Two coil sides share each slot of a stator and may belong to different phases; this piece keeps them apart.
- Radii are from the motor's axis. The inner coil side ends at 61.7 mm, 5.5 mm wide there. The outer one starts at 62.5 mm, 6.7 mm wide.
- The slot's flanks lean out 5° each from its centre line, along teeth 3.6 mm wide. A 0.25 mm film liner covers them, 0.03 mm off the iron.
- The core is 100 mm long. Coils run straight for 6 mm beyond each end, then slant away. Insulating tape on the coil ends starts 3 mm beyond the core.
- 200 V class supply, warm copper, varnish over all.
- Needed: 108,000 a year.

Only 0.8 mm lies between the two coil sides, and a flat strip would let a wire slip past its edge. A channel closes that path. It is cut from 0.25 mm PET film on a steel-rule die, and both legs are folded hot.

The web lies between radius 62.05 and 62.3 mm, in the gap between the layers. The legs point toward the bore and reach back to 59.3 mm, so they lap the liner by 3 mm on each flank. They follow the slot's 5° lean: the channel is 6.7 mm wide at the web and 6.2 mm at the free edges, 0.02 mm clear of the liner. The inside bends have a radius of 0.3 mm.

At 112 mm long, it covers the coils' straight 6 mm at each end. The tape on the coil ends then overlaps it by 3 mm, and no bare crossing is left between the phases.

The part in build123d (millimetres):

```python
"""Layer separator. A channel between the two coil sides of a slot, with its legs inside the liner."""

import math
from build123d import *

STACK = 100
SLOTS = 36
TOOTH_W = 3.6
SLOT_HALF_ANGLE = 180 / SLOTS
LINER_T = 0.25
LINER_PLAY = 0.03
LAP_INSET = LINER_PLAY + LINER_T + 0.02
SEPARATOR_FROM, SEPARATOR_TO, SEPARATOR_R = 59.3, 62.3, 0.3
COIL_STRAIGHT = 6


def tan(angle):
    return math.tan(math.radians(angle))


def polar(radius, angle):
    return radius * math.cos(math.radians(angle)), radius * math.sin(math.radians(angle))


def rounded_polygon(points):
    """A sketch through (x, y) corners; a third number rounds that corner."""
    with BuildSketch() as shape:
        with BuildLine():
            Polyline(*[p[:2] for p in points], close=True)
        make_face()
        for x, y, radius in (p for p in points if len(p) == 3):
            fillet(shape.vertices().sort_by_distance((x, y, 0))[0], radius)
    return shape.sketch


def flank(inset, x):
    """The slot's half width at x, narrowed by inset."""
    return x * tan(SLOT_HALF_ANGLE) - (TOOTH_W / 2 + inset) / polar(1, SLOT_HALF_ANGLE)[0]


def channel(inset, start, end, radius):
    near, far = flank(inset, start), flank(inset, end)
    return rounded_polygon([(start, -near), (end, -far, radius), (end, far, radius), (start, near)])

outside = channel(LAP_INSET, SEPARATOR_FROM, SEPARATOR_TO, SEPARATOR_R + LINER_T)
inside = channel(LAP_INSET + LINER_T, SEPARATOR_FROM - 1, SEPARATOR_TO - LINER_T, SEPARATOR_R)
with BuildPart() as separator:
    with BuildSketch():
        add(outside)
        add(inside, mode=Mode.SUBTRACT)
    extrude(amount=STACK / 2 + COIL_STRAIGHT, both=True)

result = separator.part
```
